Behind the hip of a leg prosthesis, two bare aluminium arms swing past the wearer's clothes and chairs; they need a smooth back. Measure down from the upper hinge along the link. The arms are 11 mm deep and 6 mm thick, stand 46 mm apart outside and 34 mm inside, and end in eyes of 8.5 mm radius at the top and 10.5 mm radius 114 mm below. Above 50 mm down, both lean 9° sideways. A web joins them from 78 to 97 mm down. It is 6 mm thick, its back is flush with the arms, and two M3 threads pass through it 83 mm down and 9 mm either side of the middle. When the wearer sits, other hip parts up to 32 mm wide swing out backwards between the arms, as far as about 60 mm down. The arms flex a little at each step. One goes on each of 200 legs a year.

What swings out between the arms decides the outline: a fork. Two prongs follow the arms with 34 mm between them, and they join only below 64 mm, clear of the moving parts. Each prong is 4.5 mm wide. The guard is 43 mm wide in all, so its edges stay inside the arms'. The prongs take the same 9° lean.

The back is one long curve, up to 12 mm behind the arms, that fairs in at both ends so cloth slides up and down it. Cloth slides across it too, and would catch on square long edges. A square edge at the bottom of the fork would catch cloth that sags between the prongs and slides down. So all of these are rounded to 1.5 mm, on both sides of each prong, across the bottom of the fork and down the sides below. Each prong keeps 1.5 mm of flat between its rounded edges.

Only a raised pad, 30 × 10.5 mm, touches the link, and it sits on the web where the screws are. Everywhere else the guard stands 0.8 mm off, so the flexing arms don't rub or load it. Two M3 × 10 screws bear on 4 mm of nylon and reach 6 mm into the web.

It bears knocks only. Sintered PA12 gives the leaning, curved fork in one piece, with no mould to pay for.

The model, in CadQuery:

```python
"""Link guard."""

import math
import cadquery as cq

sin = lambda degrees: math.sin(math.radians(degrees))
cos = lambda degrees: math.cos(math.radians(degrees))
tan = lambda degrees: math.tan(math.radians(degrees))
HIP_TILT, HIP_KINK = 9, 50  # the arms' lean in degrees, and how far below the upper hinge it starts
LOWER_HINGE = (19, -112)
HIP_W = 46
ARM_T = 6
ARM_DEPTH = 11
UPPER_EYE_R = 8.5
LOWER_EYE_R = 10.5
WEB_Z = (-78, -97)
GUARD_BACK, GUARD_W, GUARD_GAP, GUARD_FORK_Z = [(-12.5, 1, 3), (-18, -32, 90), (-17.5, -62, 90), (-11, -93, 2)], 43, 0.8, -64
GUARD_SCREW, GUARD_SCREW_SEAT = (9, -83), 4
GUARD_EDGE = 1.5  # radius of the back's edges, so that cloth slides across them

HAND = (-1, 1)  # outer side, inner side
REAR_LINK_L = math.hypot(*LOWER_HINGE)


def prism(workplane, corners, depth):
    """A prism through corners (x, y) or (x, y, radius)."""
    plane = workplane.plane
    body = workplane.polyline([c[:2] for c in corners]).close().extrude(depth)
    for x, y, r in (c for c in corners if len(c) > 2):
        middle = plane.toWorldCoords((x, y, depth / 2)).toTuple()
        body = body.edges(cq.selectors.NearestToPointSelector(middle)).fillet(r)
    return body


def belt(workplane, circles):
    """A wire that runs counter-clockwise round circles (x, y, r), as a belt does; a negative r is a hollow."""
    headings = [
        math.atan2(yb - ya, xb - xa) - math.acos((ra - rb) / math.hypot(xb - xa, yb - ya))
        for (xa, ya, ra), (xb, yb, rb) in zip(circles, circles[1:] + circles[:1])
    ]

    def on(k, angle):
        x, y, r = circles[k % len(circles)]
        return x + r * math.cos(angle), y + r * math.sin(angle)

    path = workplane.moveTo(*on(0, headings[-1]))
    for k, (_, _, r) in enumerate(circles):
        start = headings[k - 1]
        sweep = math.copysign((math.copysign(1, r) * (headings[k] - start)) % math.tau, r)
        path = path.threePointArc(on(k, start + sweep / 2), on(k, start + sweep)).lineTo(*on(k + 1, headings[k]))
    return path.close()


ARM_TAPER = 45  # length over which the rear link narrows from its lower eye


def link_rail(y, top=14, foot=-REAR_LINK_L - 15):
    """A line along the rear link, y from its middle, seen from the front: from the foot up to the kink, then tilted."""
    tip = (
        -HIP_KINK * tan(HIP_TILT) + y * cos(HIP_TILT) - top * sin(HIP_TILT),
        y * sin(HIP_TILT) + top * cos(HIP_TILT),
    )
    return [(y, foot), (y, y * tan(HIP_TILT / 2) - HIP_KINK), tip]


def link_gap(workplane, floor, depth):
    """The gap between the upper arms, down to floor."""
    half = HIP_W / 2 - ARM_T
    _, kink_a, b = link_rail(half, 20)
    _, kink_c, d = link_rail(-half, 20)
    return prism(workplane, [(-half, floor, 5), (half, floor, 5), (*kink_a, 10), b, d, (*kink_c, 10)], depth)


def arm_outline(s, workplane):
    """The side of one arm; the tilt sets the outer eye lower than the inner one."""
    eye, half, low = s * (HIP_W - ARM_T) / 2 * sin(HIP_TILT), ARM_DEPTH / 2, -REAR_LINK_L
    drop = math.sqrt((UPPER_EYE_R + 6.55) ** 2 - (half + 6.5) ** 2)
    return belt(workplane, [
        (0, eye, UPPER_EYE_R),
        (-half - 6.5, eye - drop, -6.5),
        (-half - 6.5, low + 25, -6.5),
        (1.5 - LOWER_EYE_R, low + 16, 1.5),
        (0, low, LOWER_EYE_R),
        (half + 20, low + ARM_TAPER + 1.1, -20),
        (half + 6.5, eye - drop, -6.5),
    ])


face = -ARM_DEPTH / 2
inner, outer = link_rail(GUARD_W / 2), link_rail(-GUARD_W / 2)
guard = prism(
    cq.Workplane("XZ", origin=(0, HIP_W, 0)),
    [(face, GUARD_BACK[0][1] - 3), *GUARD_BACK, (face, GUARD_BACK[-1][1] + 2)],
    2 * HIP_W,
)
front = cq.Workplane("YZ", origin=(-20, 0, 0))
# a bend of 20 would end 0.2 from a curve of the back, and leave the fillet a sliver
guard = guard.intersect(
    prism(front, [inner[0], (*inner[1], 10), inner[2], outer[2], (*outer[1], 10), outer[0]], 20)
)
guard = guard.cut(link_gap(cq.Workplane("YZ", origin=(-20, 0, 0)), GUARD_FORK_Z, 20))
guard = (
    guard.faces().filter(lambda f: abs(f.normalAt().x) < 0.01)  # the outer sides and the fork's
    .edges("not |X").filter(lambda e: e.Center().x < face - 0.1)  # where they meet the back
    .fillet(GUARD_EDGE)
)
for s in HAND:
    guard = guard.cut(arm_outline(s, cq.Workplane("XZ", origin=(-GUARD_GAP, 0, 0))).extrude(-s * HIP_W))

pad_low, pad_top = GUARD_BACK[-1][1] + 4, WEB_Z[0] - 0.5
pad = (
    cq.Workplane("YZ", origin=(face, 0, (pad_low + pad_top) / 2))
    .rect(30, pad_top - pad_low)
    .extrude(-1)
    .edges("|X")
    .fillet(2)
)
guard = guard.union(pad)  # it bears on the web only

for d, x in ((6.2, face - GUARD_SCREW_SEAT), (3.4, 0)):
    guard = guard.cut(
        cq.Workplane("YZ", origin=(-25, 0, 0))
        .pushPoints([(s * GUARD_SCREW[0], GUARD_SCREW[1]) for s in HAND])
        .circle(d / 2)
        .extrude(25 + x)
    )

result = guard
```
